A steel sleeve on a stage's carriage is drawn upward by a fixed magnetic rod inside it, with 0.5 mm between them. This part holds the sleeve. Datum: sleeve axis, 7.5 above the carriage's mid-height; x away from the carriage, y towards the column, z up (mm).

- Sleeve: 14.97 diameter, 35 long, set in height at assembly; lift 7.5 N.
- Carriage wall: x −18; M3 threads at y −2.8, z ±7.5; 2 mm dowels, 2.5 proud, at y −8, z −2 and y −1.5, z 3.
- Shipping screw: M5, parallel to z at x −11.5, y 7.5. It comes from above and must hold the carriage both ways against 101 N.
- Fixed web: x −18 to −12, from y 2.5. A channel in it is open from x −15.5 and y 3.5 round the shipping screw.
- Payload plane y −12.5, column y 12.5.
- 300 a year.

The sleeve must stay centred on a rod it may not touch. So the 15 mm bore and the foot's face are milled in one set-up, and two reamed holes locate the clamp on the dowels. Aluminium 6061-T6 adds nothing to the magnetic pull.

The ring is 20 mm across and 8 mm high, with a 2.5 mm wall. A 0.6 mm slit, cut last, lets an M2.5 pinch screw close it, so the sleeve can slide until its height is right. The foot is 4 mm thick and 22 mm long, which puts the M3 screws above and below the ring.

For shipping, a 5 mm high toe beside the ring has an M5 thread. Its top lies 1.5 mm below the pinch screw's axis, so the two threads do not cross. The toe stands on the free side of the slit, so the 101 N reaches the foot round the ring and through the pinch joint; that needs a test.

CAD program (OpenSCAD, mm):

```openscad
// Ring clamp.

$fn = 96;

WIDTH = 83;
THICK = 25;
SIDE = WIDTH / 2;
RAIL_Z = [for (i = [-2:2]) 15 * i];
SIDE_HOLE_Y = 9.7;
WING_Y = 15;
WING_MID = (WING_Y + THICK) / 2;
ROD_X = 59.5;
ROD_Y = 12.5;
WALL_X = SIDE - ROD_X;
SLEEVE_D = 15;
CLAMP_Z = 7.5;
CLAMP_H = 8;
CLAMP_R = 10;
FOOT_T = 4;
FOOT_W = 7;
FOOT_L = 22;
FOOT_Y = SIDE_HOLE_Y - ROD_Y;
// slit and jaw
SLIT_Y = FOOT_Y + FOOT_W / 2;
SLIT = 0.6;
JAW_X = -11.5;
JAW_Y = 4.5;
JAW_R = 3.3;
PINCH_X = -9.5;
DOWELS = [[4.5, -2], [11, 3]];
DOWEL_D = 2;
DOWEL_PLAY = 0.02;
LONG_X = -11.5;
LONG_Y = WING_MID - ROD_Y;
TOE_R = 3.6;
TOE_H = 5;
TOE_Z = -1.5;  // the toe's top lies below the pinch screw's thread
// rotations that turn +z to the face a hole is drilled from
FRONT = [90, 0, 0];
LEFT = [0, -90, 0];
RIGHT = [0, 90, 0];
UP = [0, 0, 0];
PITCH = [[1.6, 0.35], [2, 0.4], [2.5, 0.45], [3, 0.5], [4, 0.7], [5, 0.8]];
RUN_OUT = 2;
REAM_STOCK = 0.2;
REAM_RUN_OUT = 0.8;
EPS = 0.01;

// Diameter and depth of the drill that goes before a tap or reamer.
function pilot(d, depth, tapped) =
    tapped ? [d - lookup(d, PITCH), depth + RUN_OUT * lookup(d, PITCH)]
           : [round(10 * (d - REAM_STOCK)) / 10, depth + REAM_RUN_OUT];

// A cutter from just above z = 0 down to -depth.
module below(d, depth) {
    translate([0, 0, -depth]) cylinder(d = d, h = depth + EPS);
}

// Cutters for equal holes, drilled from one face.
module drill(face, places, d, depth, tapped = false, bore = [], sink = 0, reamed = false) {
    for (p = places) translate(p) rotate(face) {
        below(d, depth);
        if (tapped || reamed) {
            drill_size = pilot(d, depth, tapped);
            below(drill_size[0], drill_size[1]);
        }
        if (len(bore) > 0)
            below(bore[0], bore[1]);
        if (sink > 0)
            translate([0, 0, -sink / 2])
                cylinder(r1 = 0, r2 = sink / 2 + EPS, h = sink / 2 + EPS);
    }
}

module clamp_holes() {
    // foot screws
    drill(RIGHT, [for (i = [2:3]) [WALL_X + FOOT_T, FOOT_Y, RAIL_Z[i] - CLAMP_Z]],
          3.4, FOOT_T + EPS, bore = [5.9, 1.5]);
    // dowels
    drill(LEFT, [for (p = DOWELS) [WALL_X, p[0] - ROD_Y, p[1]]],
          DOWEL_D + DOWEL_PLAY, 3, reamed = true);
    // long screw
    drill(UP, [[LONG_X, LONG_Y, TOE_Z]], 5, TOE_H + 2, tapped = true, sink = 5.2);
    // pinch screw
    drill(FRONT, [[PINCH_X, -CLAMP_R, 0]], 2.7, CLAMP_R + SLIT_Y + EPS, bore = [5.5, 2.5]);
    // jaw thread
    drill(FRONT, [[PINCH_X, SLIT_Y, 0]], 2.5, 6, tapped = true);
}

// A rectangle between limits.
module span(x0, x1, y0, y1) {
    translate([x0, y0]) square([x1 - x0, y1 - y0]);
}

// Fills the corner between the jaw's top and the ring.
module jaw_fillet() {
    y = JAW_Y + JAW_R;
    x = -sqrt(pow(CLAMP_R + JAW_R, 2) - y * y);
    difference() {
        polygon([[x, y], [x, JAW_Y], [0, 0]]);
        translate([x, y]) circle(JAW_R);
    }
}

module clamp_plan() {
    difference() {
        union() {
            circle(CLAMP_R);
            span(WALL_X, 0, -CLAMP_R, SLIT_Y);
            span(JAW_X, 0, 0, JAW_Y);
            jaw_fillet();
        }
        span(WALL_X, 0, SLIT_Y, SLIT_Y + SLIT);
    }
}

// From x = left to the ring, which its back meets at a tangent.
module toe_plan(left) {
    corner = [LONG_X, LONG_Y + TOE_R];
    angle = atan2(corner[1], corner[0]) - acos(CLAMP_R / norm(corner));
    front = LONG_Y - TOE_R;
    tangent = CLAMP_R * [cos(angle), sin(angle)];
    polygon([[left, front], [tangent[0], front], tangent, corner, [left, corner[1]]]);
}

difference() {
    union() {
        linear_extrude(CLAMP_H, center = true) clamp_plan();
        linear_extrude(FOOT_L, center = true)
            span(WALL_X, WALL_X + FOOT_T, SLIT_Y - FOOT_W, SLIT_Y);
        translate([0, 0, TOE_Z - TOE_H])
            linear_extrude(TOE_H) toe_plan(LONG_X - TOE_R);
    }
    cylinder(d = SLEEVE_D, h = FOOT_L, center = true);
    clamp_holes();
}
```
